Axle for the small front wheel of a pool cleaner, held in a plastic fork.

- Fork: two cheeks with Ø8.2 holes in line. Their outer faces are 24.9 apart and their inner faces 18.8 apart, both centred on the wheel.
- Wheel: 18 wide, plastic, with a bore of Ø8.3 in its middle that opens slightly toward both ends. It turns on the axle at about 110 rpm.
- Load: 61 N at the middle of the wheel, as the cleaner is set down on the deck full of water. Under water it is only a few newtons.
- The axle goes in from one side, by hand, and must come out again to change the wheel.
- It works in chlorinated water without grease.
- Quantity: 30,000 a year. The maker has no turning capacity.

A headed pin with a clip fits from one side and comes out again. The shank is Ø8, which leaves 0.2 in the fork and 0.3 in the middle of the wheel. Strength is no concern: 61 × 21.9/4 = 334 N mm on 50 mm³ is 7 MPa.

The head, Ø11 x 1.5, is larger than the fork's hole by 1.4 all round. The groove starts 25.5 from the head, so the axle has 0.6 of end play over the cheeks and does not pinch them. It is Ø7 and 0.95 wide, for a standard 0.9 mm E-clip. Another 2.5 of shank stands beyond it to back the clip, and its end is tapered to find the holes.

With no turning available, the pin is cold headed from stainless 316 wire and the groove is rolled. Stainless 316 stands the chlorinated water and gives the plastic wheel a smooth journal.

The model, in CadQuery:

```python
"""Nose axle. It slips through the fork, and a clip keeps it in."""

import cadquery as cq

AXLE_D = 8
CLIP_D = 7
CLIP_T = 0.9
FORK_X = 12.5


def pin_profile(d, length, head, head_t, groove=None):
    """A headed pin as r, z, its shank toward -z; groove: from, to, diameter."""
    neck = [(d / 2, -groove[1]), (groove[2] / 2, -groove[1]), (groove[2] / 2, -groove[0]), (d / 2, -groove[0])] if groove else []
    return [(0, -length), (0.42 * d, -length), (d / 2, 0.08 * d - length), *neck, (d / 2, 0), (head / 2, 0),
            (head / 2, 0.75 * head_t), (head / 2 - 0.25 * head_t, head_t), (0, head_t)]


def headed(*sizes):
    return cq.Workplane("XZ").polyline(pin_profile(*sizes)).close().revolve(360, (0, 0), (0, 1))


NOSE_CLIP_AT = 2 * FORK_X + 0.5
NOSE_PIN, NOSE_GROOVE = (AXLE_D, NOSE_CLIP_AT + 3.5, 11, 1.5), (NOSE_CLIP_AT, NOSE_CLIP_AT + CLIP_T + 0.05, CLIP_D)

result = headed(*NOSE_PIN, NOSE_GROOVE)
```
